We need the outer magnetic frame for a small solenoid valve. It carries flux from the top of the coil round to the bottom, and holds the coil in place.

Datum is the valve axis and the flat flange that the frame stands on. An 8 mm tube, topped by a steel pole of the same diameter, rises from the flange through the whole assembly. The coil stack is 17.2 mm in diameter and 34.9 mm high with its sponge pad compressed; it is put into the frame from the side before both go over the tube. A retaining clip sits on the pole at 39.8 mm. The wave washer under it needs 0.9 mm and presses the frame down with about 100 N.

Room from the axis: 12 mm towards the gas inlet, 10 mm towards the outlet, 8.8 mm to each side. The armature is 6.8 mm across and is pulled with up to 5 N. Indoor use; 2,000 a year.

A U of 2 mm mild steel sheet does this with two bends. DC01 carries flux well and folds easily; zinc protects it indoors. The open side lets the coil in.

The height follows from the stack: 34.9 + 2 × 2 = 38.9 mm, which leaves the washer its 0.9 mm. Both legs have an 8.2 mm hole, only 0.1 mm from the tube or pole all round, because air there costs magnetic pull. The back's inner face is 9.5 mm from the axis and clears the coil stack by 0.9 mm.

The strip is 14 mm wide, inside the side limits. A 5 N pull on the 36 mm² armature means about 0.59 T, so the 28 mm² back carries 0.59 × 36 / 28 = 0.76 T besides leakage, well short of saturation. The washer bends the back with 100 × 10.5 = 1,050 N·mm; over 14 × 2² / 6 = 9.3 mm³ that is 113 MPa, below the 140 MPa at which the softest DC01 yields.

The part in OpenSCAD (millimetres):

```openscad
// Yoke.

$fn = 96;

FLANGE_TOP = 26.5;
// yoke
SHEET_T = 2;
BEND_R = 1;
SHEET_R = 1.5;
YOKE_W = 14;
YOKE_BACK = 11.5;
YOKE_FRONT = 7.5;
YOKE_HOLE = 8.2;
SLEEVE_FLANGE_T = 0.8;
BOBBIN_L = 32.6;
PAD_T = 2;
PAD_SQUEEZE = 0.5;
BOBBIN_Z = FLANGE_TOP + SHEET_T + SLEEVE_FLANGE_T;
WASHER_Z = BOBBIN_Z + BOBBIN_L + PAD_T - PAD_SQUEEZE + SHEET_T;
YOKE_H = WASHER_Z - FLANGE_TOP;

eps = 0.01;

// A closed loop of sheet, twice as high as the legs.
module section(width, leg) {
    difference() {
        offset(r = BEND_R + SHEET_T) offset(delta = -BEND_R - SHEET_T)
            translate([-width / 2, 0]) square([width, 2 * leg]);
        offset(r = BEND_R) offset(delta = -BEND_R - SHEET_T)
            translate([-width / 2, 0]) square([width, 2 * leg]);
    }
}

// The side view of a leg, with its tip's corners rounded.
module leg_outline(leg, length) {
    hull() {
        translate([-length / 2, -eps]) square([length, eps]);
        for (side = [-1, 1])
            translate([side * (length / 2 - SHEET_R), leg - SHEET_R]) circle(SHEET_R);
    }
}

// A U of sheet that lies along x on z = 0, with its legs' height.
module channel(width, leg, length) {
    intersection() {
        rotate([90, 0, 90])
            linear_extrude(length + 2 * eps, center = true) section(width, leg);
        rotate([90, 0, 0])
            linear_extrude(width + 2 * eps, center = true) leg_outline(leg, length);
    }
}

difference() {
    translate([-YOKE_BACK, 0, YOKE_H / 2]) rotate([90, 0, 90])
        channel(YOKE_H, YOKE_BACK + YOKE_FRONT, YOKE_W);
    translate([0, 0, -eps]) cylinder(h = YOKE_H + 2 * eps, r = YOKE_HOLE / 2);
}
```
